An angle sensor reads the gripper's motor through a magnet on the rear shaft, and this part joins the two.

Measure from the motor's rear face, away from the motor. The shaft is 5 mm in diameter and stands out 4 mm. The magnet is a disc, 6 mm across and 2.5 mm thick, magnetised across its diameter. Its outer face belongs at 7.3 mm, which leaves 1 mm to the sensor. The magnet has to run true with the shaft, and its field must reach the sensor undisturbed.

The part swings a quarter turn at up to 720 degrees a second, must not rub on the motor, and carries no load but its own inertia. Keep within 14 mm diameter. 500 a year.

Steel would draw the field away from the sensor, so the holder is brass, turned from bar. It is 8 mm across and 6.8 mm long, with a socket at each end.

The shaft's socket is 3.5 mm deep on a 4 mm stub. The holder therefore stops on the shaft's end, 0.5 mm clear of the motor, and the 0.8 mm web between shaft and magnet sets the magnet's height: 4 + 0.8 + 2.5 = 7.3 mm.

Both sockets have 0.03 mm of play for adhesive, which is enough for so light a part. The holder goes on the shaft first, and a 2 mm hole through the web lets air and spare adhesive escape, so it can seat fully. What comes through is wiped off. The shaft then closes the hole, so the magnet gets its adhesive in two spots on the rim, which leave the air a way out between them, and is pressed down onto the web until the adhesive holds. The second end is bored in a collet, to run true with the first.

The model, in OpenSCAD:

```openscad
// Magnet holder. z = 0 is the magnet's outer face, 7.3 mm from the motor's rear face; z points toward the motor.

$fn = 96;

slip = 0.03;
edge = 0.3;
shaft_d = 5;
magnet_d = 6;
magnet_h = 2.5;
holder_d = 8;
holder_socket = 3.5;
holder_web = 0.8;
holder_vent_d = 2;
holder_h = holder_socket + holder_web + magnet_h;
eps = 0.01;

// A flat-bottomed or through bore with its lead-in, down from z = 0.
module seat(d, depth, lead = edge) {
    rotate_extrude()
        polygon([
            [0, -depth],
            [d / 2, -depth],
            [d / 2, -lead],
            [d / 2 + lead, 0],
            [d / 2 + lead, eps],
            [0, eps]
        ]);
}

// A cylinder with both rims chamfered.
module chamfered_cylinder(d, h, c = edge) {
    rotate_extrude()
        polygon([
            [0, 0],
            [d / 2 - c, 0],
            [d / 2, c],
            [d / 2, h - c],
            [d / 2 - c, h],
            [0, h]
        ]);
}

module holder() {
    difference() {
        chamfered_cylinder(holder_d, holder_h);
        translate([0, 0, holder_h])
            seat(shaft_d + slip, holder_socket);
        rotate([180, 0, 0])
            seat(magnet_d + slip, magnet_h);
        translate([0, 0, -eps])
            cylinder(d = holder_vent_d, h = holder_h + 2 * eps);
    }
}

holder();
```
